- Floor of a 60 kg indoor robot; everything bolts to it. 50 a year.
- Datum: middle of its underside, 26 mm above the floor; x right, y forward.
- Castors swivel at (±158, 179) and (±135, -192), each sweeping an 85 mm circle. Their welded bridges are set by two 6 mm pins, 50 apart, at y ±172.
- Drive wheels: 140 diameter, hub screws on their inner side reach x ±137, axle at y -15, moving 11 mm up and down.
- Wheel pivots: four M5 (36 × 22) and two 5 mm dowels (36 apart) about (±116, 90).
- Pillars: M8 at (±92, ±119).
- Battery rails: M4 threads at x ±67, y 29.5 and -90.5.
- Clamp screws at (±116, 0) and (±116, -30) must be reached from below.
- Rear panel: inner face at y -247.7, M4 at x ±101, 12 up. A 150 mm wide battery slides out between.
- Base covers end at x ±212.5. Their blocks are held by M4 screws from below at (±196, 112) and (±196, -100), each with two 5 mm peg holes, 9 before and behind the screw.
- Front battery clamp: M4 threads at (±67, 61). Converter: M4 threads at (±48, 106).
- Screws in the bridges need 6 mm holes for their tips at (±48, 164) and (±67, -198).
- Bumper guide: M4 screws from below at x ±70, y 218 and 230.5.
- Drop sensors: M8 × 1 threads at (±192, -127) and (±87, -226).

One plate has to take welds, dowels and many small screws, so I use 4.76 mm steel, laser cut. An M4 thread gets nearly seven turns in it, so rails and units need no nuts.

The plan is 406 mm wide with 95 mm corners. Each corner is cut open by a 92 mm wide slot round its castor, about 3 mm clear of the sweep. The wheel notches start at x 132 and are 136 long. With a wheel fully down, its chord at plate height is about 128, so it still passes.

At the rear, two tabs are bent up 26 mm with M4 threads for the panel. They start at x ±84, which leaves 168 mm for the battery. Dowel holes are reamed, because the pivots set the wheels' alignment. Holes of 12 mm under the clamp screws are for the key that undoes a wheel's clamp from below. On a lifted robot the wheels' arms hang 6° down, so a straight 5 mm key leans up to 2.3 mm off the hole's middle. It would foul the edge of an 8 mm hole by about 1 mm, and clears this one by 0.8 mm. The screws' heads don't pass on a hanging arm, and needn't: once the clamp is slack, the axle slides out sideways.

The part in CadQuery (millimetres):

```python
"""Chassis."""

import math
import cadquery as cq

STEEL, STEEL_BEND = 4.76, 5  # steel plate and its inside bend radius
SHEET = 2.28
CLEAR = {3: 3.4, 4: 4.5, 5: 5.5, 6: 6.6, 8: 9}
LEAD_IN = 0.5
BASE_Y = 250
REAR_SCREWS = [(-86, 188), (86, 188), (-101, 38), (101, 38)]
COVER_BLOCK_Y = (112, -100)
COVER_SCREW_X = 196
PEG_HOLE = 5
PEG_OFF = 9
CHASSIS_X, CHASSIS_CORNER, CHASSIS_LOW = 203, 95, 26
CHASSIS_BACK = BASE_Y - SHEET  # the rear panel lies on the flanges of chassis and deck
CHASSIS_Y = CHASSIS_BACK - STEEL - STEEL_BEND
WHEEL_NOTCH = (132, 68)
PANEL_TAB, PANEL_TAB_HIGH = 84, 26  # the rear panel's tabs begin at this x; the battery passes between them
CASTOR_AT, CASTOR_ROOM = {1: (158, 179), -1: (135, -192)}, 92  # the front and the rear pair stand as far into the corners as the covers allow; each sweeps 85
CASTOR_OPEN = {1: 35, -1: -42}  # bearings on which the corners are cut open
BRIDGE_Y = 172
JIG_HOLES, JIG_PIN = 50, 6  # two pins set each bridge on the chassis for welding
PILLAR_AT = (92, 119)
DROP_AT = [(192, -127), (87, -226)]  # outside the wheels and behind the rear castors, for turning and docking
BATTERY = (150, 220, 128)
BATTERY_Y = -68.5
BATTERY_PLAY = 2
RAIL_ENDS = (-132, 71)
RAIL_SCREW_X, RAIL_SCREWS = 67, (60, -60)
CLAMP_SCREW_Y = 17.5
UNIT_EARS = 96
CONVERTER_Y, NAVIGATOR_Y = 106, 164
GUIDE_X = 70
GUIDE_SCREW_Y = (218, 230.5)
AXLE_Y = -15
ARM_X = 116
ARM_LONG = 105
PIVOT_Y = AXLE_Y + ARM_LONG
CAP_SCREWS = 30
CLEVIS_SCREWS = (36, 22)
DOWEL = (5, 12)
SIDES = (1, -1)


def sin(angle):
    return math.sin(math.radians(angle))


def cos(angle):
    return math.cos(math.radians(angle))


def grid(across, along, x=0, y=0):
    return [(x + i * across / 2, y + j * along / 2) for j in SIDES for i in SIDES]


def discs(points, d):
    """Round cutters as high as the plate."""
    return cq.Workplane("XY").pushPoints(points).circle(d / 2).extrude(STEEL)


def flange(start, end, thick, radius, high):
    """A square bend upwards along the rear edge, from x = start to x = end: high over the outside."""
    outer = radius + thick
    y, z = -CHASSIS_Y, outer  # centre of the bend
    return (
        cq.Workplane("YZ", origin=(start, 0, 0))
        .moveTo(y, 0)
        .threePointArc((y - outer * cos(45), z - outer * sin(45)), (y - outer, z))
        .lineTo(y - outer, high)
        .lineTo(y - radius, high)
        .lineTo(y - radius, z)
        .threePointArc((y - radius * cos(45), z - radius * sin(45)), (y, thick))
        .close()
        .extrude(end - start)
    )


def floor_plate():
    """Each corner is cut open round its castor."""
    plate = cq.Workplane("XY").rect(2 * CHASSIS_X, 2 * CHASSIS_Y).extrude(STEEL).edges("|Z").fillet(CHASSIS_CORNER)
    for end, bearing in CASTOR_OPEN.items():
        for side in SIDES:
            x, y = side * CASTOR_AT[end][0], CASTOR_AT[end][1]
            plate = plate.cut(
                cq.Workplane("XY")
                .center(x + side * CASTOR_ROOM * cos(bearing), y + CASTOR_ROOM * sin(bearing))
                .slot2D(3 * CASTOR_ROOM, CASTOR_ROOM, side * bearing)
                .extrude(STEEL)
            )
    return plate.edges("|Z").filter(on_corner_arc).fillet(3)


def on_corner_arc(edge):
    """Whether an upright edge stands within one of the plate's rounded corners, on the outline."""
    x = abs(edge.Center().x) - (CHASSIS_X - CHASSIS_CORNER)
    y = abs(edge.Center().y) - (CHASSIS_Y - CHASSIS_CORNER)
    return x > 1 and y > 1 and math.hypot(x, y) > CHASSIS_CORNER - 1


def pillars():
    return grid(2 * PILLAR_AT[0], 2 * PILLAR_AT[1])


def cover_screws():
    return [(side * COVER_SCREW_X, y) for side in SIDES for y in COVER_BLOCK_Y]


def cover_pegs():
    return [(x, y + end * PEG_OFF) for x, y in cover_screws() for end in SIDES]


def drop_sensors():
    return [(side * x, y) for x, y in DROP_AT for side in SIDES]


def rail_screws():
    return [(side * RAIL_SCREW_X, sum(RAIL_ENDS) / 2 + y) for side in SIDES for y in RAIL_SCREWS]


def clamp_y(end):
    """The inner face of the front (1) or the rear (-1) battery clamp."""
    return BATTERY_Y + end * (BATTERY[1] / 2 + BATTERY_PLAY)


def clamp_screws(end):
    return [(side * RAIL_SCREW_X, clamp_y(end) + end * CLAMP_SCREW_Y) for side in SIDES]


def unit_ears(y=0):
    return [(side * UNIT_EARS / 2, y) for side in SIDES]


def clevis_screws():
    return [at for side in SIDES for at in grid(*CLEVIS_SCREWS, side * ARM_X, PIVOT_Y)]


def clevis_dowels():
    return [(side * ARM_X + end * CLEVIS_SCREWS[0] / 2, PIVOT_Y) for side in SIDES for end in SIDES]


def jig_holes(y=0):
    return [(side * JIG_HOLES / 2, y) for side in SIDES]


def guide_screws():
    return [(side * GUIDE_X, y) for side in SIDES for y in GUIDE_SCREW_Y]


corner = CHASSIS_X - CHASSIS_CORNER
chassis = floor_plate()
for side in SIDES:
    chassis = chassis.cut(
        cq.Workplane("XY")
        .center(side * (WHEEL_NOTCH[0] + 100), AXLE_Y)
        .rect(200, 2 * WHEEL_NOTCH[1])
        .extrude(STEEL)
        .edges("|Z")
        .fillet(8)
    )
chassis = (
    chassis.cut(discs(jig_holes(BRIDGE_Y) + jig_holes(-BRIDGE_Y), JIG_PIN))
    .cut(discs(cover_pegs(), PEG_HOLE))
    .cut(discs(pillars(), CLEAR[8]))
    .cut(discs(clevis_screws(), CLEAR[5]))
    .cut(discs(unit_ears(NAVIGATOR_Y) + clamp_screws(-1), 6))  # for screw tips
    .cut(discs(grid(2 * ARM_X, CAP_SCREWS, 0, AXLE_Y), 12))  # for the key that frees a wheel; it leans when the wheel's arm hangs
)
for start, end in ((-corner, -PANEL_TAB), (PANEL_TAB, corner)):
    chassis = chassis.union(flange(start, end, STEEL, STEEL_BEND, PANEL_TAB_HIGH))

# Threads stand at their major diameter.
chassis = (
    chassis.cut(discs(rail_screws() + clamp_screws(1) + unit_ears(CONVERTER_Y), 4))
    .cut(discs(drop_sensors(), 8))
    .cut(discs(cover_screws() + guide_screws(), CLEAR[4]))
    .cut(discs(clevis_dowels(), DOWEL[0]))
    .edges("%CIRCLE")
    .filter(lambda edge: abs(edge.Center().y - PIVOT_Y) < 0.1)  # the dowel holes' rims
    .chamfer(LEAD_IN)
)
chassis = chassis.cut(
    cq.Workplane("XZ", origin=(0, -CHASSIS_BACK, 0))
    .pushPoints([(x, z - CHASSIS_LOW) for x, z in REAR_SCREWS[2:]])
    .circle(4 / 2)
    .extrude(-(STEEL + 1))
)

result = chassis
```
